This part drives the rear axle of a 1.5 kg model car from an endless XL toothed belt, 5.08 mm pitch and 7.9 mm wide. The belt comes from a 14-tooth pulley at 50 rpm, and the axle should turn at 28 rpm. Taking the belt's centre plane as datum, the 6 mm steel axle has a flat, 2.5 mm from its axis and 6 mm long, centred 8.3 mm inboard. A 74 mm flywheel, its axis 56.5 mm from the axle, ends 9.3 mm inboard; a bearing block starts 8.7 mm outboard. A separate disc with three M2 threads on a 24 mm circle will close the outboard end, held by M2 x 12 screws. The tyres slip at about 0.4 Nm. Indoor use; 400 a year.

The speeds fix the teeth: 14 x 50 / 28 = 25, a pitch diameter of 40.4 mm. I turn the pulley from 6061 bar, ream it 6.02 mm and mill the grooves from the outboard end. That end must stay open for the cutter, which is why the side disc is separate.

The toothed part is 8.6 mm wide, giving the belt 0.7 mm of play. Inboard, a 1 mm flange of 45 mm diameter stands 1.5 mm above the belt's back. Its radius and the flywheel's add up to more than the 56.5 mm between their axes, so the flange has to lie outboard of the flywheel; it clears it by 4 mm.

A 14 mm hub carries one M3 set screw onto the axle's flat. A 3 mm long screw ends 5.5 mm from the axis, below the hub's surface. Three 2.2 mm holes run through for the disc's screws, whose heads sit against the flange around the hub.

The model, in FreeCAD:

```python
"""Axle pulley, turned about z; +z points outboard, and the belt's centre plane is at z = 43.3."""

import math
import FreeCAD as App
import Part
from FreeCAD import Vector

CLEAR = {1.6: 1.8, 2: 2.2, 2.5: 2.7, 3: 3.2}
AXLE_D = 5
XL = dict(pitch=5.08, land=0.254, groove=(0.8, 1.75, 25))  # ISO 5296 XL
AXLE_TEETH = 25
DRIVE_X = 39
DRIVE_W = 8.6


def polar(r, angle):
    return r * math.cos(math.radians(angle)), r * math.sin(math.radians(angle))


def pitch_r(belt, teeth):
    return belt["pitch"] * teeth / (2 * math.pi)


edge = 0.3
bore = AXLE_D + 1.02
outer_r = pitch_r(XL, AXLE_TEETH) - XL["land"]
bottom = DRIVE_X - 7
top = DRIVE_X + DRIVE_W

# Hub, flange and toothed rim; both ends are chamfered
profile = [
    (bore / 2, bottom),
    (14 / 2 - edge, bottom),
    (14 / 2, bottom + edge),
    (14 / 2, DRIVE_X - 1),
    (45 / 2, DRIVE_X - 1),
    (45 / 2, DRIVE_X),
    (outer_r, DRIVE_X),
    (outer_r, top - edge),
    (outer_r - edge, top),
    (bore / 2, top),
]
outline = Part.makePolygon([Vector(x, 0, z) for x, z in profile + profile[:1]])
pulley = Part.Face(outline).revolve(Vector(0, 0, 0), Vector(0, 0, 1), 360)

# The grooves of the toothed pulley; a groove lies on +x
r, depth, lean = XL["groove"]
centre = outer_r - depth + r
u, v = polar(r, 90 + lean)
du, dv = polar(depth + 0.2, lean)
arc = Part.Arc(Vector(u, v, 0), Vector(-r, 0, 0), Vector(u, -v, 0)).toShape()
sides = Part.makePolygon([
    Vector(u, -v, 0),
    Vector(u + du, -v - dv, 0),
    Vector(u + du, v + dv, 0),
    Vector(u, v, 0),
])
groove = Part.Face(Part.Wire([arc] + sides.Edges)).extrude(Vector(0, 0, DRIVE_W))
groove.translate(Vector(centre, 0, DRIVE_X))
grooves = [
    groove.rotated(Vector(0, 0, 0), Vector(0, 0, 1), 360 * i / AXLE_TEETH)
    for i in range(AXLE_TEETH)
]
pulley = pulley.cut(grooves)

# Set screw hole, on one side of the hub
set_screw = Part.makeCylinder(3 / 2, 12, Vector(0, 0, DRIVE_X - 4), Vector(1, 0, 0))
pulley = pulley.cut(set_screw)

# Screw holes through the rim and flange
screws = [
    Part.makeCylinder(CLEAR[2] / 2, DRIVE_W + 1, Vector(*polar(24 / 2, angle), top), Vector(0, 0, -1))
    for angle in (60, 180, 300)
]
pulley = pulley.cut(screws)

result = pulley
Part.show(result)
```
